Two of these springs hold a cleaning robot's bumper forward, which makes 2,000,000 a year. Each is fixed to a flat upright post by one 2.2 mm screw; measured from that screw, the post's face ends 6 mm outboard, and the bumper's inner wall waits 34 mm outboard and 2.9 mm ahead of the face, then moves back 3.5 mm at every knock. The spring should press with at least 0.8 N at rest and no more than 3 N at full stroke, keep that up through years of daily knocks in household dust, and reach no more than 5 mm below the screw's centre, where a wall begins.

A flat cantilever suits the long, shallow space and needs no guide. It is blanked from 301 spring strip, which resists damp without plating, 0.3 mm thick and 7 mm wide; that leaves 1.5 mm above the wall below.

The first 12 mm are flat, 11 of them on the post, with a 2.6 mm hole for the screw. A 5.5° bend then carries the 27 mm arm forward to the bumper. The shape is drawn as fitted; the tool bends it 5° further, which gives 27 × sin 5° = 2.4 mm of preload.

From the post's edge to the tip is 28 mm, so the rate is 3 × 190,000 × 0.0158/28³ = 0.4 N/mm. That gives about 1 N at rest and 2.4 N after 3.5 mm. The root then sees 2.4 × 28/0.105 = 640 MPa, high but within hard-rolled 301. Life under repeated knocks is to be tested.

The model, in CadQuery:

```python
"""Bumper leaf. x runs outboard from the strip's inner end, 5 mm inboard of the screw's centre; z runs forward from the post's face."""

from math import cos, radians, sin
import cadquery as cq

SMALL = 2.2
CLEAR = {SMALL: 2.6}
LEAF_T, LEAF_W, LEAF_ROOT, LEAF_L, LEAF_ANGLE, LEAF_BEND_R = 0.3, 7, 12, 27, 5.5, 3
LEAF_HOLE = 5


def polar(r, angle, at=(0, 0)):
    return at[0] + r * cos(radians(angle)), at[1] + r * sin(radians(angle))


centre = (LEAF_ROOT, LEAF_BEND_R + LEAF_T)
lower = [polar(LEAF_BEND_R + LEAF_T, LEAF_ANGLE * k - 90, centre) for k in (0.5, 1)]
upper = polar(LEAF_BEND_R, LEAF_ANGLE / 2 - 90, centre)

leaf = (
    cq.Workplane("XZ")
    .lineTo(LEAF_ROOT, 0)
    .threePointArc(*lower)
    .polarLine(LEAF_L, LEAF_ANGLE)
    .polarLine(LEAF_T, LEAF_ANGLE + 90)
    .polarLine(LEAF_L, LEAF_ANGLE + 180)
    .threePointArc(upper, (LEAF_ROOT, LEAF_T))
    .lineTo(0, LEAF_T)
    .close()
    .extrude(LEAF_W / 2, both=True)
)
leaf = leaf.cut(cq.Workplane("XY").moveTo(LEAF_HOLE, 0).circle(CLEAR[SMALL] / 2).extrude(LEAF_T))

result = leaf
```
